Each finger of a prosthetic hand is pulled shut by a nut on a small motor-driven screw. Design that screw; all positions are from the motor's front face.

The motor's shaft is 3 mm, with a flat that leaves 2.5, and 9 mm long. The motor must carry no thrust. Its round boss stands 0.8 mm proud.

A thrust ball bearing, 5 × 10 × 4 mm, occupies 4.2 to 8.2 mm, and pushes on a bronze plate from 8.2 to 10.2 mm with a 5 mm reamed bore. Beyond the plate, a thin nut, M5 × 0.5 and 2.5 mm high, holds the screw against pushes the other way.

The brass drive nut is 7 mm long, tapped 4 × 1, and its centre travels from 17.0 to 29.7 mm. It pulls away from the motor with 190 N when driving, at 0.076 N m; a hard pull on the finger can raise this to 830 N standing. The screw is greased, indoors and out. Quantity: 400 a year.

Thrust has to leave the screw before it reaches the motor. An 8 mm collar, ending at 4.2 mm, therefore bears on the thrust bearing. The collar starts 1 mm from the motor's face, clear of its boss, and takes an M2 set screw onto the shaft's flat.

Next comes a 4.97 mm seat, which centres the bearing and runs in the bronze plate. The same seat is threaded M5 × 0.5 from 9.5 mm on, for the thin nut. The motor's shaft enters a 3 mm bore inside this thick part, reamed up to 9.2 mm from the motor's face.

The 4 × 1 thread runs from 14.4 to 32.5 mm and keeps nearly the whole nut engaged at both ends of travel. A relief groove, 2.7 mm in diameter, gives the threading tool its run-out. It is the weakest section: 830 / 5.7 mm² = 145 MPa standing, and when driving 33 MPa of pull with 20 of twist.

Stainless 303 turns cleanly, resists damp, and runs well with the brass nut under grease.

CAD program (build123d, mm):

```python
"""Lead screw."""

from build123d import *

REAMED = 0.03
SCREW_D = 4
SCREW_L = 32.5
COLLAR_D, COLLAR_TOP, SEAT_TO, RELIEF_D, RELIEF_W, SET_SCREW_Z = 8, 4.2, 12.9, 2.7, 1.5, 2.6
BEARING_BORE = 5
MOTOR_SHAFT = 3
SHAFT_REAM, SHAFT_DRILL, SHAFT_DRILL_D = 9.2, 9.8, 2.8  # depths from the motor's face
CUT = Mode.SUBTRACT


def rod(d, start, end, mode=Mode.ADD):
    way = Vector(end) - Vector(start)
    add(Solid.make_cylinder(d / 2, way.length, Plane(origin=start, z_dir=way)), mode=mode)


def polygon(points, mode=Mode.ADD):
    area = sum(a[0] * b[1] - a[1] * b[0] for a, b in zip(points, points[1:] + points[:1]))
    return Polygon(*(points if area > 0 else points[::-1]), align=None, mode=mode)


def turned(points):
    """A body of revolution about z from its half section (radius, z)."""
    with BuildPart() as body:
        with BuildSketch(Plane.XZ):
            polygon(points)
        revolve(axis=Axis.Z)
    return body.part


def shaft_bore():
    """Reamed seat for the motor's shaft, from the motor's face along +z."""
    r = SHAFT_DRILL_D / 2
    return turned([(0, 0), (MOTOR_SHAFT / 2, 0), (MOTOR_SHAFT / 2, SHAFT_REAM), (r, SHAFT_REAM), (r, SHAFT_DRILL), (0, SHAFT_DRILL)])


SEAT_R = (BEARING_BORE - REAMED) / 2
LEAD_SCREW_PROFILE = [(COLLAR_D / 2 - 0.3, 1), (COLLAR_D / 2, 1.3), (COLLAR_D / 2, COLLAR_TOP), (SEAT_R, COLLAR_TOP), (SEAT_R, SEAT_TO - 0.2), (SEAT_R - 0.2, SEAT_TO),
                      (RELIEF_D / 2, SEAT_TO), (RELIEF_D / 2, SEAT_TO + RELIEF_W), (SCREW_D / 2, SEAT_TO + RELIEF_W), (SCREW_D / 2, SCREW_L - 0.5), (SCREW_D / 2 - 0.5, SCREW_L)]

with BuildPart() as screw:
    add(turned([(0, 1), *LEAD_SCREW_PROFILE, (0, SCREW_L)]))
    add(shaft_bore(), mode=CUT)
    rod(2, (0, 0, SET_SCREW_Z), (0, COLLAR_D, SET_SCREW_Z), CUT)

result = screw.part
```
